Cables rise through the hollow first axis of a robot, and grease surrounds them on all sides. Design the pipe that keeps the two apart; 200 a year.

Measure downward from the reducer's output face. That output turns the pipe, at up to 200° per second. It has a recess Ø60.5 × 4 mm, then a bore of Ø45.1 down to 28 mm. A turntable with a Ø42 cable way closes over the face. From 28 to 79.5 mm, faster parts with a Ø49 bore spin round the pipe at up to 1,085 rpm; they must not touch it. From 82 to 91 mm it passes a fixed Ø48 hole, and from 91 to 98 mm a fixed lip seal for a 45 mm shaft runs on it. The housing ends at 98 mm.

Three cables pass through, 13, 10 and 9 mm thick. They twist with the axis but carry no load.

Seal and reducer bore both ask for Ø45 outside. That leaves 2 mm all round inside the fast Ø49 parts. A 3 mm wall keeps the pipe round while it is turned and gives a Ø39 bore, in which the three cables lie side by side with room to twist.

At the top a flange, Ø60 × 4 mm, fills the recess and ends level with the output face. The turntable above then traps it, and the pipe can neither drop nor rise. That alone would not turn it, nor stop grease from creeping up the 0.05 mm gap in the reducer's bore and over the flange to the cables. So the pipe is glued into the output with retaining compound, all round the bore and under the flange. The pipe is 102 mm long, so it stands 4 mm out of the housing and the seal runs on a full cylinder.

It is turned from C45 tube in two chuckings. Steel suits the lip, which only sees about 0.08 m/s, but turning marks wind like a thread and would carry grease past it. Where the seal runs, 91 to 98 mm down, the pipe is therefore plunge ground to Ra 0.2 to 0.8 µm. All edges have 1 mm chamfers, which spare the cables in use. For the seal lip they are too short and steep: a 45 mm shaft wants a lead-in of 15 to 30° from about Ø41.5, and the chamfer begins at Ø43. So the seal is slid on over a thin, greased fitting sleeve.

CAD program (CadQuery, mm):

```python
"""Cable pipe. The reducer's output face lies at z = 303, and the brief's depths run down from there, toward -z."""

import cadquery as cq

DECK_Z = 205
DECK_TOP = 253
J1_OUTPUT_H = 50
PIPE_D = 45
PIPE_FLANGE = (60, 4)
START = DECK_Z - 4
END = DECK_TOP + J1_OUTPUT_H
EDGE = 1

# pipe, flange and bore
cable_pipe = (
    cq.Workplane("XY", origin=(0, 0, START))
    .circle(PIPE_D / 2)
    .extrude(END - PIPE_FLANGE[1] - START)
    .faces(">Z")
    .workplane()
    .circle(PIPE_FLANGE[0] / 2)
    .extrude(PIPE_FLANGE[1])
    .faces(">Z")
    .workplane()
    .hole(PIPE_D - 6)
)

# the square outer corners chamfered: flange rim, both ends of the bore, foot of the pipe
result = (
    cable_pipe
    .edges(cq.selectors.RadiusNthSelector(-1))
    .chamfer(EDGE)
    .edges(cq.selectors.RadiusNthSelector(0))
    .chamfer(EDGE)
    .faces("<Z")
    .edges(cq.selectors.RadiusNthSelector(-1))
    .chamfer(EDGE)
)
```
